An arm joint needs a carrier for its motor's stator and front bearing. Take the carrier's front face as datum; depths run to the rear.

It slides into a housing bore of 95 mm. In front lies the reducer's fixed ring, and inside that a thin cup of 62 mm diameter, which turns and ends level with the datum. The bearing is 15 x 24 x 5 and goes in from the rear, 2 mm deep. The stator is 76 mm in diameter and 18 long, is bonded in, and starts at 9 mm. A rear plate closes the carrier at 29 mm, and its 76 mm spigot enters the stator's bore by 1.5 mm.

Twelve M4 screws on an 83 mm circle pass from that plate through everything into the housing, with about 3 kN each. In one joint of the three, a 2.5 mm supply lead enters through the housing's wall at 21 mm, midway between two screws, and must get out to the rear. The room is dry. We need 36 a year.

Every seat is round and must share one axis, so the frame is turned from 6061-T6 in two chuckings, then drilled. The lead's groove is milled.

Only a 5 mm flange at the front, 94.94 mm in diameter, centres it in the bore. The barrel behind is 90.6 mm, so it slides in freely. A recess 0.8 mm deep and 63.2 mm wide keeps the front face off the turning cup.

The bearing sits against a 1.2 mm lip. The stator's bore is 76.06 mm, which leaves a glue line of 0.03 mm all round.

The screws run inside the barrel's wall, with 1.2 mm of metal left inside each hole. The barrel still has about 1,670 mm² of section, so 12 × 3 kN presses it with only 22 MPa. The groove is 10 mm wide and runs from 13 mm to the rear, midway between two screws. It leaves 3 mm over the stator. All three frames have it, so there is one piece to stock.

The part in build123d (millimetres):

```python
"""Big motor frame. z runs to the rear, and the front face, the datum for depths, lies at z = 73."""

import math
from dataclasses import dataclass
from build123d import *

def sin(degrees):
    return math.sin(math.radians(degrees))


def cos(degrees):
    return math.cos(math.radians(degrees))


def tan(degrees):
    return math.tan(math.radians(degrees))


def polar(radius, degrees, centre=(0, 0)):
    return centre[0] + radius * cos(degrees), centre[1] + radius * sin(degrees)


UP = (0, 0, 1)
CLEAR = {2: 2.4, 2.5: 2.9, 3: 3.4, 4: 4.5, 5: 5.5, 6: 6.6, 8: 9, 10: 11}
BEARINGS = {"6000": (10, 26, 8), "6800": (10, 19, 5), "6802": (15, 24, 5), "695": (5, 13, 4), "682": (2, 5, 2.3)}
LEAD_IN = 0.5
SLIP = 0.03  # a spigot's radius under its bore's
BOND = 0.03  # glue line


@dataclass(frozen=True)
class Joint:
    name: str
    outer: float
    bore: float
    rim_bolts: float  # radius of the cap's and the mount's screws
    rim_screw: int
    shaft: float
    seal: tuple  # outside radius, width
    pilot: float
    link_pilot: float
    link_bolts: tuple  # count, radius
    link_screw: int
    link_dowels: tuple  # count, size, length
    split: float  # where the cross roller's rings meet
    spigot: float
    ring_bolts: tuple
    flex_bolts: tuple
    flex_screw: int  # as many dowels of this size stand between the screws
    flex_dowel: float  # length
    flex_pilot: float
    cup: float
    stack_bolts: tuple
    stack_dowel: tuple  # size, length
    screw: int  # of ring and stack
    stator: float
    air_gap: float
    bearing: str
    brake: tuple  # radii of case, disc and screws
    brake_screw: float
    slot: tuple  # for the wires, in the motor plate: floor's radius, width
    nose: float  # the stations along z
    gland: float
    face: float
    wall: float
    roller: float
    spline: float
    frame: float
    plate: float
    back: float
    mouth: float
    end: float
    port: float

    @property
    def core(self):
        """The radius of the motor frame's barrel, behind its flange."""
        return self.bore - 2.2

    @property
    def tail(self):
        """The motor's rear bearing."""
        return self.plate - 2.5

    @property
    def brake_seat(self):
        return self.plate + 4

    @property
    def encoder(self):
        return self.brake_seat + BRAKE_H


BRAKE_H = 14
BIG = Joint(
    "Big", outer=62, bore=47.5, rim_bolts=54, rim_screw=5, shaft=27.5, seal=(34, 7), pilot=38, link_pilot=12, link_bolts=(6, 20), link_screw=6, link_dowels=(3, 8, 20),
    split=32, spigot=17.5, ring_bolts=(12, 23.2), flex_bolts=(6, 13.5), flex_screw=5, flex_dowel=14, flex_pilot=8, cup=31, stack_bolts=(12, 41.5), stack_dowel=(5, 50), screw=4,
    stator=38, air_gap=24, bearing="6802", brake=(28, 21, 25), brake_screw=3, slot=(31, 10),
    nose=3, gland=8, face=14, wall=28, roller=43, spline=63, frame=73, plate=102, back=110, mouth=124, end=134, port=108,
)
LEAD_GROOVE = (41, 86)


def arc(a, b, radius):
    """The short arc from a to b; it turns left if the radius is positive."""
    chord = b - a
    sag = abs(radius) - math.sqrt(max(radius**2 - chord.length**2 / 4, 0))
    return Edge.make_three_point_arc(a, (a + b) / 2 + Vector(chord.Y, -chord.X).normalized() * math.copysign(sag, radius), b)


def outline(points, plane=Plane.XY):
    """A face through points (u, v); (u, v, radius) is reached on an arc."""
    edges = []
    for a, b in zip(points[-1:] + points[:-1], points):
        p, q = Vector(*a[:2]), Vector(*b[:2])
        if (q - p).length > 1e-6:
            edges.append(arc(p, q, b[2]) if len(b) > 2 else Edge.make_line(p, q))
    face = Face(Wire(edges))
    return plane * (face if face.normal_at().Z > 0 else -face)


def rounded(corners, plane=Plane.XY):
    """A polygon whose corners (u, v, radius) are filleted."""
    points = []
    for before, corner, after in zip(corners[-1:] + corners[:-1], corners, corners[1:] + corners[:1]):
        c = Vector(*corner[:2])
        if len(corner) < 3:
            points.append(corner)
            continue
        a, b = (Vector(*before[:2]) - c).normalized(), (Vector(*after[:2]) - c).normalized()
        back = corner[2] / tan(a.get_angle(b) / 2)
        points += [tuple(c + a * back)[:2], (*tuple(c + b * back)[:2], math.copysign(corner[2], b.cross(a).Z))]
    return outline(points, plane)


class Sharp(tuple):
    """A corner that gets no lead-in."""


def turned(points, lead_in=LEAD_IN):
    """The half section (r, z) of a turned piece, with a lead-in on each square outside corner."""
    ring = list(zip(points[-1:] + points[:-1], points, points[1:] + points[:1]))
    hand = math.copysign(1, sum(a[0] * b[1] - b[0] * a[1] for a, b, _ in ring))
    broken = []
    for before, corner, after in ring:
        c = Vector(*corner[:2])
        a, b = Vector(*before[:2]) - c, Vector(*after[:2]) - c
        square = len(corner) == len(after) == 2 and abs(a.dot(b)) < 1e-6 and hand * b.cross(a).Z > 0
        if lead_in and square and corner[0] > 0 and not isinstance(corner, Sharp) and min(a.length, b.length) >= 2.9 * lead_in:
            broken += [tuple(c + way.normalized() * lead_in)[:2] for way in (a, b)]
        else:
            broken.append(corner)
    return outline(broken, Plane.XZ)


def slab(u0, u1, v0, v1, plane=Plane.XY, radius=0):
    return rounded([(u, v, radius) if radius else (u, v) for u, v in ((u0, v0), (u1, v0), (u1, v1), (u0, v1))], plane)


def buttock(x):
    """The plane (y, z) at x; it faces +x."""
    return Plane.YZ.offset(x)


def spot(point, way=UP, across=None):
    """A place on a face: its z points out of the work."""
    return Plane(tuple(point), x_dir=across and tuple(across), z_dir=tuple(way)).location


def spots(points, z=0, way=UP):
    return [spot((*p, z), way) for p in points]


def bolt_circle(count, radius, z, way=UP, first=0):
    return spots([polar(radius, first + 360 * k / count) for k in range(count)], z, way)


def cut(places, profile):
    tool = Solid.revolve(outline(profile, Plane.XZ), 360, Axis.Z)
    add([place * tool for place in places], mode=Mode.SUBTRACT)


def drill(places, diameter, depth, above=0):
    cut(places, [(0, above), (diameter / 2, above), (diameter / 2, -depth), (0, -depth)])


def stack_screws(j, z, way=UP):
    return bolt_circle(*j.stack_bolts, z, way, 180 / j.stack_bolts[0])


def frame_groove(plane=Plane.XY):
    """The supply lead runs to the rear along this."""
    half = BIG.slot[1] / 2
    return slab(-half, half, LEAD_GROOVE[1], BIG.plate + 2 * half, plane, 0.9 * half)


j = BIG

seat, front = BEARINGS[j.bearing][1] / 2, j.frame + 7
with BuildPart() as frame:
    revolve(turned([(j.cup + 0.6, j.frame), (j.bore - SLIP, j.frame), (j.bore - SLIP, j.frame + 5), (j.core, j.frame + 5), (j.core, j.plate), (j.stator + BOND, j.plate), (j.stator + BOND, front + 2), (j.stator - 1.5, front + 2), (j.stator - 1.5, front),
                    (seat, front), (seat, j.frame + 2), (seat - 1.5, j.frame + 2), (seat - 1.5, j.frame + 0.8), (j.cup + 0.6, j.frame + 0.8)]), Axis.Z)
    drill(stack_screws(j, j.plate), CLEAR[j.screw], j.plate - j.frame)
    if j is BIG:
        extrude(frame_groove(buttock(LEAD_GROOVE[0])), j.bore, mode=Mode.SUBTRACT)

result = frame.part
```
